Air for a tubeless tyre enters by a valve in the flat disc at one end of a wheel drum, but it has to come out through the drum's wall. A part inside the drum must lead it round that corner. Seen from the wheel's axis and the disc's inner face, the M10 valve hole is at 150 mm radius, and the 5 mm hole in the wall is straight outward from it, 23 mm up. The drum is 400 mm inside, and a hub fills the disc out to 129 mm radius. Disc and drum are of weldable aluminium. The air is at 0.7 bar, 1.5 at most, and may not leak into the drum at −40 °C. The need is four a year.

A solid block in the corner needs no hose or fittings that could loosen in the cold. It is sawn from 20 × 30 mm flat bar in 6061 and welded airtight to both disc and drum.

Two drillings make the passage. One of 6 mm rises 26 mm from the foot over the valve; the other, 5 mm, runs outward 23 mm up and meets the hole in the wall. The first stops 4 mm below the top, so nothing has to be plugged.

The block runs from 140 to 199.7 mm radius. Its outer end is a plain saw cut: the edges almost touch the round wall and the middle stands 0.3 mm off, which a weld bridges. The inner end clears the hub by 11 mm and leaves 7 mm of metal behind the drilling.

The seam between disc and drum must run on beneath the block, or air creeps into the 0.2 mm slit round the disc and past the block's welds into the drum. A sharp lower outer edge would ride on that seam, so this edge has a 5 mm chamfer over its whole width, which clears a 4 mm seam by 0.9 mm in the middle and 0.7 mm at the sides. The block's welds must close the chamfer at both sides.

CAD program (FreeCAD, mm):

```python
"""Valve boss. Its origin is on the wheel's axis, 34 mm below the disc's inner face; X runs outward through the valve hole's axis."""

import math
import FreeCAD as App
import Part
from FreeCAD import Vector

DRUM_D, DRUM_T = 406, 3  # 16 inch bead seat; the drum would buckle at 9 bar in the tyre
BEAD_IN = 20
DISC_T = 14
BOSS_W, BOSS_H, VALVE_R, AIR_D, AIR_Z = 20, 30, 150, 5, 57  # leads the air from the valve into the tyre
BOSS_END = round(math.sqrt((DRUM_D / 2 - DRUM_T) ** 2 - (BOSS_W / 2) ** 2) - 0.05, 1)
BOSS_CHAMFER = 5  # clears the 4 mm seam between disc and drum, which runs on beneath the boss
X = Vector(1, 0, 0)


def make_valve_boss():
    foot = BEAD_IN + DISC_T
    # welded airtight into the corner between drum and disc
    boss = Part.makeBox(BOSS_END - VALVE_R + BOSS_W / 2, BOSS_W, BOSS_H, Vector(VALVE_R - BOSS_W / 2, -BOSS_W / 2, foot))
    edges = [e for e in boss.Edges if e.CenterOfMass.isEqual(Vector(BOSS_END, 0, foot), 1e-4)]
    boss = boss.makeChamfer(BOSS_CHAMFER, edges)
    boss = boss.cut(Part.makeCylinder(3, AIR_Z + 3 - foot, Vector(VALVE_R, 0, foot)))
    boss = boss.cut(Part.makeCylinder(AIR_D / 2, DRUM_D, Vector(VALVE_R, 0, AIR_Z), X))
    return boss.removeSplitter()


result = make_valve_boss()
Part.show(result)
```
